Design the hollow shaft of a robot joint's motor, which runs at 3,030 rpm and gives 2.1 N m at peak. Along it, measured from the outer face of the front bearing, sit: that bearing, bore 25, 0 to 7 mm; the gear's cam, bore 28, pressed on, 7 to 18, its first 0.4 mm narrowed to 25.2 as the bearing's stop; a rubber lip seal for a 32 mm shaft, 38 to 45, slid on from the cam's end; the rotor, bore 42, bonded, 52 to 74; the rear bearing, bore 25, 75.5 to 82.5; then a pressed brake collar, a loose brake disc and its spring, all of bore 25, held by a circlip at 88.6 to 89.8 against 420 N. An encoder hub of bore 25 rests on the end face at 93.3 mm. A 20 mm tube, almost still, passes through the middle. 18,000 a year.

The diameters rise from the front, 25, 28, 32 and 42 mm, so cam and seal pass over smaller steps to reach their seats. The rotor comes on from the front too and stops at a collar 43.6 mm across. Behind that, a 28.8 mm shoulder meets only the inner ring of the rear bearing.

Strength is not the problem: even in the 25/21 mm section, 2.1 N m would give only about 1.4 MPa. Wear and fit are. I turn the shaft from 42CrMo4, harden it for the seal's lip, and grind the seats. The seal land begins with a slope 5 mm long and 1.4 mm deep, so the lip isn't cut during assembly.

The 21 mm bore leaves 0.5 mm round the still tube. The circlip groove, 23.9 mm across, leaves a wall of 1.45 mm, but only the brake spring's push and friction act there.

The model, in OpenSCAD:

```openscad
// Large motor shaft, along z. The brief's 0 mm, the outer face of the front bearing, lies at z = -59, and the encoder hub's end face at z = 34.3.

$fn = 96;

PRESS = 0.015;
BEARING_PRESS = 0.005;
BOND = 0.03;
LEAD = 0.5;
SHIELD_T = 4;
PILOT = 1.5;
STAR_T = 1.5;
STAR_LIFT = 0.6;
SHIM_T = 0.5;

gear_face = -52;  // gear unit
spline_w = 11;
cam_bore_r = 14;
deck = 21;  // housing
rotor_bore_r = 21;  // motor
stack_z = -6;
stack = 20;
overhang = 1;
journal_r = 12.5;
bearing_w = 7;
inner_ring_r = 14.4;
land_r = 16;
shaft_bore_r = 10.5;
clip_t = 1.2;  // brake
clip_r = 11.95;
clip_slot = 1.3;
wave_h = 2;
SEAL_LEAD = 1.4;  // DIN 3760 lead-in of the seal land
SEAL_LEAD_L = 5;

shield_top = deck + SHIELD_T;
rear_bearing = shield_top - PILOT - bearing_w;
front_bearing = gear_face - bearing_w;
star = shield_top + STAR_LIFT;
shim = star + STAR_T + wave_h;
clip = shim + SHIM_T;
shaft_end = clip + clip_t + 3.5;
shoulder = stack_z + stack + overhang;
top = clip + clip_t;

module band(inner, outer, low, high) {
    translate([inner, low]) square([outer - inner, high - low]);
}

// Front journal, cam seat, seal land and rotor seat, each with its lead-in, up to the rotor's shoulder.
function shaft_front() =
    let (steps = [  // radius, start, drop and run of the lead-in
        [journal_r + BEARING_PRESS, front_bearing, 0.2, LEAD],
        [cam_bore_r + PRESS, gear_face + LEAD, 0.2, LEAD],
        [land_r, gear_face + spline_w, SEAL_LEAD, SEAL_LEAD_L],
        [rotor_bore_r - BOND, stack_z - overhang, 0.2, LEAD]
    ])
    [
        for (i = [0 : len(steps) - 1])
            let (r = steps[i][0], z = steps[i][1], drop = steps[i][2], run = steps[i][3],
                 end = i < len(steps) - 1 ? steps[i + 1][1] : shoulder)
            each [[r - drop, z], [r, z + run], [r, end]],
        [rotor_bore_r + 0.8, shoulder],
        [rotor_bore_r + 0.8, shoulder + 1]
    ];

// The rear journal, which also takes the brake and the encoder hub, up to the shaft's end.
function shaft_rear() =
    let (journal = journal_r + BEARING_PRESS)
    [
        [inner_ring_r, rear_bearing - LEAD],
        [inner_ring_r, rear_bearing],
        [journal, rear_bearing],
        [journal, shaft_end - 0.3],
        [journal_r - 0.3, shaft_end]
    ];

module shaft() {
    rotate_extrude()
        difference() {
            polygon(concat(
                shaft_front(),
                shaft_rear(),
                [[shaft_bore_r, shaft_end], [shaft_bore_r, front_bearing]]
            ));
            band(clip_r, journal_r + 1, top - clip_slot, top);  // DIN 471 groove
        }
}

shaft();
```
